Four of these pull a processor cooler down onto its socket, so 200,000 are needed a year. Heights in mm from the shoulder of the socket's stud.
- Stud: M4 x 0.7, its end at 5.2. The part must stop on the shoulder.
- Cooler base: from 2.6 to 6.6, with a 6.2 hole. Around the hole the underside is recessed by 2, 8.2 wide.
- A loose collar lies on the base: 2.7 high, bore 5.4, outside 7.6.
- The part must stay captive in the base, float 0.5 sideways, and rise far enough for the cooler to lie flat before any thread engages.
- Load: 665 N downward from the stud; tightened with a T30 driver to 1.36 N m, greased.
- The nearest fin stands 4.3 from the axis.

Thread can start 1.2 mm above the shoulder, so 4 mm of it engages, and the nut must rise by those 4 mm. The neck under the head is therefore 2.7 (collar) + 2 (base at the recess) + 4 = 8.7 mm long.

The shank is 5.2 mm, which gives the float in a 6.2 mm hole. A rim clinched out to 7 mm at assembly keeps the nut captive, and its flat end stops on the shoulder. The head is 7.6 mm across, as wide as the collar, and leaves 1 mm of wall outside the drive's lobes.

The spring load puts 665 / 8.7 mm² = 77 MPa in the shank. Tightening presses the tail with about 1,360 / (0.18 x 4) = 1,900 N, or 260 MPa in its thinnest ring; this is to be tested.

C10C steel is cold-headed with its drive, then tapped and nickel-plated. It is soft enough to clinch.

The model, in CadQuery:

```python
"""Nut. z = 0 is the underside of the head, 9.3 above the stud's shoulder when the nut is tight."""

import math

import cadquery as cq

base_t = 4
relief_h = 2
nut_d = 7.6
nut_h = 4.7
nut_shank = 5.2
nut_thread = 4
drive_a, drive_b, drive_r, drive_depth, mouth_d, mouth_h = 5.6, 4.05, 0.5, 2.8, 6.8, 0.8
collar_h = 2.7
edge_break = 0.3
tail_bore, tail_h, clinch_d, clinch_h = 4.2, 1.2, 7, 0.6  # the tail's flat end stops on the stud's shoulder
nut_lift = 4
nut_neck = collar_h + base_t - relief_h + nut_lift  # head to clinch


def polar(r, angle):
    """The point (x, y) at a radius and an angle in degrees."""
    return cq.Vector(r * math.cos(math.radians(angle)), r * math.sin(math.radians(angle)))


def drive_outline():
    """Six round lobes, and the round flutes that run into them."""
    lobe, root = cq.Vector(drive_a / 2 - drive_r, 0), polar(drive_b / 2, 30)
    flute_r = ((root - lobe).Length ** 2 - drive_r ** 2) / (2 * (drive_r - (root - lobe).dot(root.normalized())))
    flank = lobe + (root + root.normalized() * flute_r - lobe).normalized() * drive_r
    flank_r, flank_angle = flank.Length, math.degrees(math.atan2(flank.y, flank.x))
    start = polar(flank_r, -flank_angle)
    sketch = cq.Workplane("XY", origin=(0, 0, nut_h)).moveTo(start.x, start.y)
    for angle in range(0, 360, 60):
        for middle, stop in (
            (polar(drive_a / 2, angle), polar(flank_r, angle + flank_angle)),
            (polar(drive_b / 2, angle + 30), polar(flank_r, angle + 60 - flank_angle)),
        ):
            sketch = sketch.threePointArc((middle.x, middle.y), (stop.x, stop.y))
    return sketch.close()


def nut_head():
    """The head's profile, from the shank to the drive's mouth."""
    r = nut_d / 2
    return [(nut_shank / 2, 0), (r - edge_break, 0), (r, edge_break), (r, nut_h - edge_break / 2), (r - edge_break / 2, nut_h), (mouth_d / 2, nut_h), (drive_b / 2, nut_h - mouth_h)]


end = -nut_neck - clinch_h
bore = [(nut_thread / 2, nut_h - mouth_h), (nut_thread / 2, end + tail_h), (tail_bore / 2, end + tail_h)]
tail = [(tail_bore / 2, end), (clinch_d / 2, end), (clinch_d / 2, -nut_neck), (nut_shank / 2, -nut_neck)]

part = (
    cq.Workplane("XZ")
    .polyline(nut_head() + bore + tail)
    .close()
    .revolve(360, (0, 0), (0, 1))
)

# round the tail's bore and the clinch's rim
part = part.faces("<Z").edges(cq.selectors.RadiusNthSelector(0)).fillet(0.1)
part = (
    part.edges("%CIRCLE")
    .filter(lambda e: abs(e.radius() - clinch_d / 2) < 1e-4 and e.Center().z < -nut_neck + 0.01)
    .fillet(0.2)
)

result = part.cut(drive_outline().extrude(-drive_depth))
```
